Toe and heel of a walking toy's foot each carry a bar that reaches under the body, so that one foot alone can hold the robot up.

Measured from the bar's outer end, level with the top of the foot:
- The foot's prong is 3 thick (within 0.15). Its tip is 8 inward, with a slot there 4 deep and 3.2 wide that takes the bar on edge.
- The robot's centre line is 23.2 inward. The bar must meet the floor at least 15 beyond it, at one small defined point.
- Floor: 6.5 below the top of the foot.
- The other foot passes above and below; keep the overall height under 14.
- Load: 0.9 N upward at the floor point.
- Glue may be used. Indoor use.

We need 80,000 a year.

Standing the bar on edge gives it depth where the load bends it. It is laser-cut from 3 mm plywood, 42 long and 8.5 deep, from 3 above the foot's top to 5.5 below.

A nub 2 wide near the inner end drops 1 mm further, to the floor. It stands 39.2 to 41.2 from the outer end, so 16 to 18 past the centre line. With the foot flat, the rest of the bar stays off the floor. Overall height is 9.5.

The outer end has a notch 4 deep that meets the root of the foot's slot in a cross lap. It is 3.2 high with a flared mouth; its upper side lies on the foot, and a rib on the lower side narrows it to 2.95 and crushes on any thicker sheet. The thinnest sheet, 2.85, has 0.1 of play there, which lets the nub rise 0.1 x 39.9/2.4 = 1.7 mm. So press the notch's upper side flat on the foot until the glue has set.

The jaw above the notch is the weak section, 3 x 3 mm. Before the glue helps, the jaw's tip and the rib, 2.4 mm apart, hold the bar: 0.9 x 37.5/2.4 = 14 N. On the jaw's lever of 3.7 that is 52 N mm, or 12 MPa, so the glue matters here.

CAD program (build123d, mm):

```python
"""Foot bar. Stands on edge, lapped into a prong; the nub near its free end meets the ground. Origin at the lapped end, level with the top of the foot."""

from build123d import *

PLY = 3  # sanded sheet, within 0.15
PLY_PLAY = 0.2  # a slot is this much wider than the sheet, whose thickness scatters
GRIP = 0.1  # the rib bites half of this into a 3 mm sheet
RIB_R = 1  # crush rib in a notch that grips across the sheet's thickness
LEAD_IN = 0.3
BAR_L, BAR_ABOVE, BAR_BELOW, LAP = 42, 3, 5.5, 4  # heights from the top of the foot
NUB_W, NUB_INSET, SOLE = 2, 0.8, 6.5


def foot_notch(depth):
    """Takes the foot across its thickness, running from a flared mouth toward +x. Its upper side, at y = 0, lies on the foot and squares the joint;
    the lower side has the play, and near its root a rib that crushes on a sheet thicker than 2.95."""
    low = -PLY - PLY_PLAY
    with BuildSketch(mode=Mode.PRIVATE) as notch:
        Polygon((0, low - LEAD_IN), (LEAD_IN, low), (depth, low), (depth, 0), (LEAD_IN, 0), (0, LEAD_IN), align=None)
        with Locations((depth - RIB_R - LEAD_IN, GRIP / 2 - PLY - RIB_R)):
            Circle(RIB_R, mode=Mode.SUBTRACT)
    return notch.sketch


notch = mirror(foot_notch(LAP), Plane.YZ)
with BuildPart() as bar:
    with BuildSketch():
        with Locations((0, BAR_ABOVE)):
            Rectangle(BAR_L, BAR_ABOVE + BAR_BELOW, align=(Align.MAX, Align.MAX))
        with Locations((NUB_INSET - BAR_L, 0)):
            Rectangle(NUB_W, SOLE, align=(Align.MIN, Align.MAX))
        add(notch, mode=Mode.SUBTRACT)
    extrude(amount=PLY)

result = bar.part
```
